A furnace body stands on its cabinet at four points, with an air gap between the two. This part sits at each point, fixed under the body.

- The gap is 10 mm. It squeezes foam air collars that are 14 mm high when free.
- At each point the cabinet has a 15 mm hole through its 1.5 mm top and a 3 mm bearer below it.
- The body is lowered on by hand and must find its place by itself, so that the bolts can enter.
- An M8 bolt comes up through the hole into a thread in the body. Its washer, 23 mm across, must clamp the bearer.
- The body's end wall is 22.5 mm from the bolt's axis.
- Worst load: the 76 kg furnace resting wholly on the rear pair, with 250 N pushing the open lid 0.70 m above the joint. Over 0.38 m between pairs this gives (745 + 250 × 0.70 / 0.38) / 2 = 600 N each.
- 240 a year.

Three jobs meet on one axis: keep a 10 mm gap, centre the body and let a bolt through. That makes a round part, turned from S235 bar so that it can be welded under the steel body and painted with it.

The disc is 40 mm across and 10 mm thick, and stays 2.5 mm inside the body's end wall. Around the 15 mm hole it bears on about 1,020 mm², so 600 N presses on the thin cabinet top with only 0.6 MPa.

Below it stands a pilot 14 mm across. It has 0.5 mm of play all round, so four pilots can enter four holes despite welding errors. Its 1.5 mm chamfer leads it in.

The pilot is 4 mm long, while top and bearer together are 4.5 mm thick. It therefore ends inside the hole, and the bolt's washer clamps the bearer. A pilot longer than 4.5 mm would hold the washer off.

The 9 mm bore passes the M8 bolt.

CAD program (CadQuery, mm):

```python
"""Spacer. A foot of the lower shell; its pilot finds the hole in the cabinet's top."""

import cadquery as cq

CLEAR = {3: 3.4, 4: 4.5, 5: 5.5, 6: 6.6, 8: 9, 14: 14.5, 16: 17.5}  # clearance holes
EDGE = 0.5  # chamfer of turned edges
SPACER_D = 40
SPACER_H = 10
PILOT_D = 14
PILOT_L = 4
PILOT_LEAD = 1.5


def profile(*points):
    """Half section (r, z) of a round piece."""
    return cq.Workplane("XZ").polyline(points).close()


SPACER_FOOT = [
    (PILOT_D / 2 - PILOT_LEAD, -PILOT_L),
    (PILOT_D / 2, PILOT_LEAD - PILOT_L),
    (PILOT_D / 2, 0),
    (SPACER_D / 2 - EDGE, 0),
    (SPACER_D / 2, EDGE),
]

spacer = (
    profile(
        (0, -PILOT_L),
        *SPACER_FOOT,
        (SPACER_D / 2, SPACER_H - EDGE),
        (SPACER_D / 2 - EDGE, SPACER_H),
        (0, SPACER_H),
    )
    .revolve(360, (0, 0, 0), (0, 1, 0))
    .faces(">Z")
    .workplane(origin=(0, 0, SPACER_H))
    .hole(CLEAR[8])
)

result = spacer
```
